- Closes the outer end of an optical arm against dust and room light, while leaving the camera's sockets within reach.
- Datum: the light beam, square to the plate.
- Arm section: 80 mm wide, from 68 mm behind the beam to 50 mm in front. The cover's front corners have a 3 mm outside radius.
- The bar inside offers two M4 threads, 54 mm behind the beam and 18 mm to either side.
- Camera: 40 mm square with 3 mm corners, centred on the beam. Its rear stands 4 mm beyond the bar's end. The camera is fixed elsewhere and must not be pushed.
- A soft seal will be stuck to the inner face round the camera.
- No load but handling. 30 a year.

A flat cover with one window suits laser-cut sheet, with no tooling to pay for. I choose 3 mm 5052 aluminium, anodised black. An M4 countersunk head needs 2.5 mm of depth, so both screws finish flush without cutting through.

The outline repeats the arm's 80 × 118 mm section, including the 3 mm front corners, so the plate's edge lies flush with the cover.

The window is 42 mm square with 4 mm corners. That leaves 1 mm round the camera: its own bracket sets its position, and a plate that touched it could push the picture off centre. The camera stands 1 mm proud of the plate's outer face, with its sockets free. The seal covers the gap from inside.

After laser cutting, the two screw holes are drilled and countersunk in a jig.

The part in CadQuery (millimetres):

```python
"""Right end plate."""

import cadquery as cq

SIDES = (-1, 1)
CLEARANCE = {1.6: 1.8, 2: 2.4, 2.5: 2.9, 3: 3.4, 4: 4.5, 5: 5.5, 6: 6.6, 8: 9}

ARM_W = 80
ARM_FRONT = 50
ARM_BACK = -68
COVER_T = 1.5
SPINE_T = 20
BENCH = ARM_BACK + SPINE_T  # the spine's face, on which the optics stand
END_PLATE_T = 3
END_PLATE_SCREW_D = 4
END_PLATE_SCREWS = [(side * 18, BENCH - 6) for side in SIDES]
CAMERA_R = 3
CAMERA_WINDOW = 42


def end_plate_blank():
    return (
        cq.Workplane("YZ")
        .center(0, (ARM_FRONT + ARM_BACK) / 2)
        .rect(ARM_W, ARM_FRONT - ARM_BACK)
        .extrude(END_PLATE_T)
        .edges("|X")
        .edges(">Z")
        .fillet(2 * COVER_T)
        .faces(">X")
        .workplane(origin=(0, 0, 0))
        .pushPoints(END_PLATE_SCREWS)
        .cskHole(CLEARANCE[END_PLATE_SCREW_D], 2 * 1.12 * END_PLATE_SCREW_D, 90)
    )


window = (
    cq.Workplane("YZ")
    .rect(CAMERA_WINDOW, CAMERA_WINDOW)
    .extrude(END_PLATE_T)
    .edges("|X")
    .fillet(CAMERA_R + 1)
)

plate = end_plate_blank().cut(window)

result = plate
```
